The control board of an RF match network stands on this part, above the motors. Datum: x centreline, y case front, z mounting plate's underside, in mm.
- Side panels: inner faces x ±88, M4 clearance at z 436, y 40/157/312 and z 459, y 32/384.
- Board underside z 439, on 12 high M3 pillars at (x, y) (−20, 34), (48, 34), (±48, 135), (±48, 248).
- Motors reach up to z 421; the cover's underside is z 466.
- End panels' flanges occupy y 0–20 and 400–420.
- Cables pass up through bushings for 16 mm holes at x ±69, y 60/90/175/220 and x ±14, y 305.
- Cable ties at (42, 52), (18, 52), (−14, 365), (14, 335).
- Cooling air from above must also reach two motors at x ±44, y 128.
- Side screws are driven from outside.
- 400 a year.

The board's height fixes the floor: 12 mm pillars under z 439 put its upper face at z 427. At 2 mm thick, it clears the motors by 4 mm.

The shelf is a channel of 5052-H32 aluminium, turret punched and bent. Its sides stand 40.7 mm high, because the upper side screws lie at z 459, and stop 0.3 mm under the cover. They carry ten M4 clinch nuts and stiffen the floor along its whole 370 mm. The four upper nuts sit at z 458.8, 6.9 mm from the top edge, which is about the least that M4 clinch nuts need. At z 459, with the sides 0.5 mm under the cover, they would have only 6.5 mm, and the edge might bulge as they are pressed in. Their screws lie 0.2 mm below the centres of the side panels' 4.5 mm holes, where an M4 screw can shift by 0.25 mm. Set 0.1 mm higher, the shelf has all ten screws only 0.1 mm off centre, and still clears the cover by 0.2 mm. The ends stay open, 4 mm behind the front flanges and 6 mm ahead of the rear ones.

Air reaches the motors through 86 holes of 8 mm, centred at y 128, with 4,300 mm² open. They lie under the board, where the pillars leave 12 mm for air to flow in from the edges. Their webs are 2 mm.

Ten 16 mm holes take the cable bushings. Each tie has two 4.5 mm holes, 8 mm apart, and goes round the web between them.

The model, in FreeCAD:

```python
"""Shelf."""

import FreeCAD as App
import Part
from FreeCAD import Vector

X, Z = Vector(1, 0, 0), Vector(0, 0, 1)
SIDES = -1, 1  # left, right
CLEAR = {3: 3.4, 4: 4.5, 5: 5.5, 6: 6.6}
CLINCH = {3: (4.2, 6.3, 1.5), 4: (5.4, 7.9, 2), 5: (6.4, 8.7, 2)}  # hole, body, height
WIDTH = 180
HEIGHT = 470
T = 2  # all sheet is bent to an inner radius of its thickness
EDGE = 11  # a flange's screw line, from the outer corner
HALF, INNER = WIDTH / 2, WIDTH / 2 - T
COVER_Z = HEIGHT - 2 * T
SHELF_Z = 425
SHELF_Y = (24, 394)
SHELF_VENT = (8, 10, 10, 9, 8.7)
LOAD_Y = 128
BOARD_HOLES = [(-20, 34), (48, 34)] + [(s * 48, y) for s in SIDES for y in (135, 248)]
GROMMET_HOLE, GROMMET_X, GROMMET_Y = 16, 69, {"sensor": 60, "panel": 90, "load": 175, "tune": 220}
REAR_GROMMET_X = 14
REAR_GROMMET_Y = 305
TIES = {"serial": Vector(42, 52, SHELF_Z), "lamps": Vector(18, 52, SHELF_Z),
        "fans": Vector(-REAR_GROMMET_X, 365, SHELF_Z), "interlock": Vector(REAR_GROMMET_X, 335, SHELF_Z)}
TIE_HOLES = [(s * 4, 0) for s in SIDES]  # a cable tie goes round the web between them


def seats(way, points):
    """Places on a face that looks along way."""
    return [(Vector(*p), way) for p in points]


def around(places, points, lift=0):
    return [at + Vector(x, y, lift) for at in places for x, y in points]


def on_sides(points, sides=SIDES):
    return [at for s in sides for at in seats(X * s, [(s * HALF, y, z) for y, z in points])]


SHELF_GROMMETS = seats(Z, [(s * x, y, SHELF_Z + T) for s in SIDES
                           for x, y in [(GROMMET_X, y) for y in GROMMET_Y.values()]
                           + [(REAR_GROMMET_X, REAR_GROMMET_Y)]])
# The upper clinch nuts sit 0.2 mm below the side panels' holes, 6.9 mm from the top edge, so that it doesn't bulge
SIDE_SHELF = on_sides([(y, SHELF_Z + EDGE) for y in (40, 157, 312)] + [(y, COVER_Z - 7.2) for y in (32, 384)])
SHELF_STANDOFF = seats(-Z, [(x, y, SHELF_Z) for x, y in BOARD_HOLES])


def vent(pattern, u, v):
    """The hole centres of a staggered field about u, v; its lines run along v."""
    _, count, pitch, lines, spacing = pattern
    return [(u + (i - (lines - 1) / 2) * spacing, v + (j - (count - 1 - i % 2) / 2) * pitch, SHELF_Z + T)
            for i in range(lines) for j in range(count - i % 2)]


def block(half, z, radius):
    """A block as long as the shelf, with its two long bottom edges rounded."""
    box = Part.makeBox(2 * half, SHELF_Y[1] - SHELF_Y[0], COVER_Z - SHELF_Z - 0.3, Vector(-half, SHELF_Y[0], z))
    edges = [e for e in box.Edges if e.CenterOfMass.z < z + 0.01 and abs(e.CenterOfMass.x) > half - 0.01]
    return box.makeFillet(radius, edges)


def pierce(places, d):
    """Cutters for holes through the sheets under these seats."""
    return [Part.makeCylinder(d / 2, 2 * T, p, -way) for p, way in places]


# the sheet with a flange bent up along each side
shelf = block(INNER, SHELF_Z, 2 * T).cut(block(INNER - T, SHELF_Z + T, T))

holes = pierce(seats(Z, vent(SHELF_VENT, 0, LOAD_Y)), SHELF_VENT[0])
holes += pierce(SIDE_SHELF, CLINCH[4][0])
holes += pierce(SHELF_STANDOFF, CLEAR[3])
holes += pierce(SHELF_GROMMETS, GROMMET_HOLE)
holes += pierce(seats(Z, around(TIES.values(), TIE_HOLES, T)), CLEAR[4])

result = shelf.cut(holes)
Part.show(result)
```
